An oil diffusion pump needs a floor for its vacuum vessel that holds 23 mm of silicone oil above and takes 24 kW from flat heaters pressed against its underside. It is welded into a shell of 800 mm bore and 820 mm outside, and all oil must be able to drain over its edge. At the centre, an M12 rod screws in 14 mm from above. From the side, a temperature cut-out screws in through the shell wall: M16 × 1.5 at the wall, then a 10 mm probe whose tip lies 54 mm inside the shell's outer face. The plate sees one bar from below, about 240 °C, and the 77 kg of the jet stack. We build 60 a year.

The plate must be flat below, tight above and thick enough to hide a probe. I cut a disc from S235 plate, which welds to the shell, and turn it to 0.4 mm under the measured bore of its own shell, as rolled shells differ by more than the gap. At the nominal 800 mm that is 799.6 mm, leaving 0.2 mm a side.

Thickness is 30 mm. Pressure alone asks for less: taken as simply supported, the stress is 1.24 × 0.1 × (400/30)² = 22 MPa. The holes decide. The cut-out's thread needs a 14.5 mm drill in the plate's edge, and the rod's hole is 22 mm deep, which leaves 8 mm of unbroken floor.

The probe pocket runs at mid-thickness, 2 mm deeper than the tip, with 10 mm of steel above and below it. It is drilled after welding, so that shell and plate line up.

A 5 mm bevel round the top edge takes the weld flush, so no bead dams the oil.

The model, in build123d:

```python
"""Boiler plate."""

from build123d import *

BORE = 800
WALL = 10
R_IN, R_OUT = BORE / 2, BORE / 2 + WALL
WELD_GAP = 0.2
FLOOR_Z, BOILER_T, BOILER_BEVEL = 165, 30, 5  # the boiler plate's weld lies flush in the bevel, so that the oil drains over it
UNDER_Z = FLOOR_Z - BOILER_T
FINE_PITCH = 1.5
ROD_D = 12
ROD_IN = 14
ROD_CORE, ROD_TAP, ROD_DRILL = 10.2, ROD_IN + 3, ROD_IN + 8
SWITCH_AZ = 37
SIGNAL_D = 16
PROBE_D = 10
PROBE_POCKET = 56
PROBE_DRILL = 17
PROBE_Z = UNDER_Z + BOILER_T / 2
DOWN = (Align.CENTER, Align.CENTER, Align.MAX)


def radial(az, r, z):
    """A place on a wall: z points outward, y up."""
    return Rot(0, 0, az) * Plane((r, 0, z), x_dir=(0, 1, 0), z_dir=(1, 0, 0)).location


def turned(*profile):
    with BuildPart() as part:
        with BuildSketch(Plane.XZ):
            Polygon(*profile, align=None)
        revolve(axis=Axis.Z)
    return part.part


def drill_point(d):
    """The cone that a drill leaves beyond the end of its hole."""
    return turned((0, 0), (0, -0.3 * d), (d / 2, 0))


PROBE = radial(SWITCH_AZ, R_OUT, PROBE_Z)

with BuildPart() as plate:
    Cylinder(R_IN - WELD_GAP, BOILER_T, align=DOWN)
    chamfer(plate.edges().sort_by(Axis.Z)[-1], BOILER_BEVEL)
    Hole(ROD_D / 2, ROD_TAP)
    Hole(ROD_CORE / 2, ROD_DRILL)
    with Locations(Pos(0, 0, -FLOOR_Z) * PROBE):
        Hole(PROBE_D / 2, PROBE_POCKET)
        Hole((SIGNAL_D - FINE_PITCH) / 2, PROBE_DRILL)
        with Locations((0, 0, -PROBE_DRILL)):
            add(drill_point(SIGNAL_D - FINE_PITCH), mode=Mode.SUBTRACT)

result = plate.part
```
